- Holds two long parallel drive shafts near their middle, inside a hollow robot forearm, so that they don't whirl.
- Datum: the top of a machined pad. A vertical hole, Ø45 and 56 deep, leads down from it into the forearm; the part must go in this way. There are 330 mm below the pad.
- The shafts are Ø20, horizontal, and cross the hole's axis 124.5 and 277.5 mm down. Each has a ball bearing, 20 × 32 × 7, centred on that axis.
- A guard tube, Ø25, comes up to each bearing from behind.
- Above lies a 6.35 mm plate, screwed to the pad, with a 13.5 mm centre hole and two 6 mm dowel holes at ±15 mm, square to the shafts. A third 6 mm dowel, 18 mm ahead of the hole's axis and 30 mm to its side, pins the plate to the forearm, so that the plate can't turn.
- Load: about 30 N of imbalance per shaft at 4,600 rpm.
- One per robot, 300 a year.

Whatever goes down a 45 mm hole and holds two bearings is naturally a round post. I take bright C45 bar, ground to 44.96 and 302 long, which leaves 8.5 mm under the lower bearing seat.

Each shaft line is cross-bored: 25.4 right through, which also takes the guard tube from behind, and 31.98 from the front to a depth that centres the bearing. The outer ring is gripped, and the shaft slides in the inner one.

The lower bearing hangs 221 mm below the seat. As a plain bar the post bends 30 × 221³ / (3 × 206,000 × 201,000) = 0.003 mm there, so steel of this size is stiff enough even with the bores.

If the post turned in its hole, the bearings would stand askew to the shafts. Two reamed dowel holes in the top, placed to 0.04, prevent that, and an M12 thread between them draws the post to the plate. It is blackened against rust.

CAD program (FreeCAD, mm):

```python
"""Shaft steady. Carries both drive shafts near their middle, so that they don't whirl. A bore of the forearm locates it, and dowels clock it."""

import FreeCAD as App
import Part
from FreeCAD import Vector

FOREARM_DROP = 41
PRESS = 0.02
SLIP = 0.04
PITCH = {3: 0.5, 4: 0.7, 5: 0.8, 6: 1, 8: 1.25, 10: 1.5, 12: 1.75, 14: 2, 16: 2, 18: 2.5, 20: 2.5, 24: 3}
BEARINGS = {"6002": (15, 32, 9), "6906": (30, 47, 9), "6006": (30, 55, 13), "6909": (45, 68, 12), "16016": (80, 125, 14),
            "6804": (20, 32, 7), "6814": (70, 90, 10), "5008": (40, 68, 38), "6902": (15, 28, 7), "6908": (40, 62, 12), "6808": (40, 52, 7)}
WRIST_MODULE = 1.5
WRIST_PINION_COUNT = 18
WRIST_WHEEL_COUNT = 84
SHAFT_OFFSET = WRIST_MODULE * (WRIST_PINION_COUNT + WRIST_WHEEL_COUNT) / 2
GUARD_HOLE = 25.4
TOP_PAD_Z = 160
STEADY_R = 22.5
STEADY_L = 302
STEADY_DOWELS = [Vector(0, 15, 0), Vector(0, -15, 0)]


def snug(d):
    """The radius of a bore that grips a ring, or of a shaft on which one slides."""
    return (d - PRESS) / 2


def drill(at, d, depth, wide, deep):
    """A drill's tool down from a place, with its point, widened to a diameter over some depth."""
    r = d / 2
    down = Vector(0, 0, -1)
    point = Part.makeCone(r, 0, 0.6 * r, at + down * depth, down)
    shank = Part.makeCylinder(r, depth, at, down)
    mouth = Part.makeCylinder(wide / 2, deep, at, down)
    return mouth.multiFuse([shank, point]).removeSplitter()


def tapped(at, thread, depth):
    pitch = PITCH[thread]
    return drill(at, round(thread - pitch, 1), depth + 3 * pitch, thread, depth)


def reamed(at, d, depth):
    return drill(at, round(d - (0.5 if d > 13 else 0.2), 1), depth, d, depth)


STEADY_SEATS = [Vector(STEADY_R, 0, side * SHAFT_OFFSET - FOREARM_DROP - TOP_PAD_Z) for side in (1, -1)]

post = Part.makeCylinder(STEADY_R - SLIP / 2, STEADY_L, Vector(0, 0, -STEADY_L))
post = post.makeChamfer(1, [e for e in post.Edges if isinstance(e.Curve, Part.Circle)])

# shaft holes and bearing seats
for seat in STEADY_SEATS:
    inward = Vector(-1, 0, 0)
    post = post.cut(Part.makeCylinder(GUARD_HOLE / 2, 2 * STEADY_R + 0.5, seat, inward))
    post = post.cut(Part.makeCylinder(snug(BEARINGS["6804"][1]), STEADY_R + BEARINGS["6804"][2] / 2, seat, inward))

post = post.cut(tapped(Vector(0, 0, 0), 12, 22))
for dowel in STEADY_DOWELS:
    post = post.cut(reamed(dowel, 6 - PRESS, 10))

result = post.removeSplitter()
Part.show(result)
```
